The rear bearing of a motor sits in a cast aluminium bracket and has to slide along its seat as the shaft grows. In plain aluminium the seat opens too far when hot. Design the part between the two.

- Bearing: steel, 62 across, 16 wide. It needs 0.01 to 0.03 mm of play cold and little more at 100 °C.
- A wave washer, 61.6 across and 2.8 high as fitted, lies between the bearing and the bracket's floor, which is the datum.
- Bracket: its boss tapers from 80 across to 78.8 at its end, 18.8 mm above the datum. It will be bored to suit, but must keep at least 5 mm of wall.
- Radial load 1.9 kN, turning or steady.
- The part may not creep in the bracket, hot or cold.
- Quantity: 6,000 a year.

Steel expands like the bearing, so the play follows the temperature far less. In bare aluminium it would grow by 62 × 11e-6 × 80 = 0.055 mm. A C45 sleeve, turned from tube, is enough.

It is 68.1 across and goes into a 68 bore, which leaves the boss 5.4 mm of wall at its thin end. The press of 0.1 mm loses 0.06 at 100 °C and keeps 0.04, so the sleeve stays put. As the bracket's squeeze eases, from about 10 to 4 N/mm², the bore opens by 0.02 mm; that is the remaining growth in play. It takes 0.02 to 0.04, where bare aluminium would give 0.075.

The wall is 3 mm. Pressing closes the bore, and more where the bracket is stiffer, so stock is left inside and the bore is finished in place, to 62.02 for a bearing of full size. A bearing may be up to 0.013 under 62, and in a bore of G6, 62.010 to 62.029, its play could reach 0.042. So each bearing is gauged, and its sleeve is finished 0.01 to 0.03 larger. At 18.8 mm it runs the full depth of the boss, and guides both washer and bearing. The mouth has a slim lead-in, 0.5 by 1 mm, for the bearing; a chamfer at the bottom gives the boring tool somewhere to run out.

The model, in build123d:

```python
"""Bearing liner. Steel, so that the floating ring's play grows little when the bracket is hot; z = 0 lies on the bracket's floor"""

from build123d import *

LEAD = 0.5  # lead-in chamfer
FLANGE_T = 18
FRAME_L = 99
FRAME_X = -FLANGE_T
BRACKET_X = FRAME_X - FRAME_L
REAR_BEARING, REAR_BEARING_X = (30, 62, 16), -121  # 6206
WAVE = (61.6, 52.3, 0.7, 2.8)  # outside, inside, sheet, working height
BUSH_SEAT, BUSH_FIT, BUSH_PLAY = 68, 0.1, 0.02  # the steel liner round the floating bearing; its bore is sized last, to its own bearing, after it is pressed in


def half_section(points):
    """A closed outline of (radius, z), to revolve about z."""
    with BuildSketch(Plane.XZ) as sketch:
        with BuildLine():
            Polyline(*points, close=True)
        make_face()
    return sketch.sketch


REAR_BOSS_Z = REAR_BEARING_X - BRACKET_X
REAR_FLOOR = REAR_BOSS_Z - REAR_BEARING[2] - WAVE[3]
BUSH_L, BUSH_OUT, BUSH_IN = REAR_BOSS_Z - REAR_FLOOR, (BUSH_SEAT + BUSH_FIT) / 2, (REAR_BEARING[1] + BUSH_PLAY) / 2
BUSH_OUTSIDE = [(BUSH_OUT - LEAD, BUSH_L), (BUSH_OUT, BUSH_L - LEAD), (BUSH_OUT, LEAD), (BUSH_OUT - LEAD, 0)]
BUSH_BORE = [(BUSH_IN + LEAD, BUSH_L), (BUSH_IN, BUSH_L - 2 * LEAD), (BUSH_IN, LEAD), (BUSH_IN + LEAD, 0)]  # the boring tool runs out in the last chamfer

with BuildPart() as liner:
    revolve(half_section(BUSH_OUTSIDE + BUSH_BORE[::-1]), Axis.Z)

result = liner.part
```
